A crossed roller bearing of 70 mm outside diameter carries a robot's wrist head, and its outer ring has to be held in an aluminium housing. The ring's face is flush with the floor of a gear room 86 mm in diameter on the same axis; the floor between them is free for fixing. A ground shim, chosen at assembly, gives the bearing's ring 0.05 mm of pinch under its retainer. From that floor, a ring gear 84 mm across turns at 5.5 mm height, and its 60 mm boss reaches down through the middle. The head and its load tilt the bearing with up to about 50 N m. The room holds oil. 1,500 a year are needed.

Only 5.5 mm is free under the gear. The retainer takes 5 mm of it and leaves 0.5 mm to run, so nothing may stand above its face and the screws are countersunk.

It is a flat ring, laser-cut from S235, then drilled, countersunk and blackened. The outside is 85.6 mm, to drop into the room. The 62 mm opening clears the gear's boss by 1 mm all round and still covers 4 mm of the bearing's outer ring.

Twelve M3 screws sit on a 77 mm circle, about midway across the free floor. Their threads keep 2 mm of metal toward the bearing's seat. Under 50 N m the most loaded screw sees about 4 × 50 / (12 × 0.077) = 216 N, which is little for an M3. So many small screws also press the thin ring down evenly. The shim must not be left out: with the bearing's face merely flush, the retainer would land on the floor and could leave the bearing's ring loose.

The part in CadQuery (millimetres):

```python
"""Retainer for the outer ring of the wrist head's bearing (J5).

Z is the bearing's axis, and the part lies upside down to the brief: the face on the room's floor is at z = -62,
and the countersunk face, toward the gear, at z = -67.
"""

import cadquery as cq

J5_ROOM_D = 86
J5_BEARING_Y = -62
J5_RETAINER_T = 5
CLEARANCE = {2.5: 2.9, 3: 3.4, 4: 4.5, 5: 5.5, 6: 6.6, 8: 9, 10: 11, 16: 18}

d = 3  # retainer screws

result = (
    cq.Workplane("XY", origin=(0, 0, J5_BEARING_Y))
    .circle((J5_ROOM_D - 0.4) / 2)
    .circle(62 / 2)
    .extrude(-J5_RETAINER_T)
    .faces("<Z")
    .workplane(origin=(0, 0, 0))
    .polarArray(77 / 2, 15, 360, 12)
    .cskHole(CLEARANCE[d], 2.24 * d, 90)
)
```
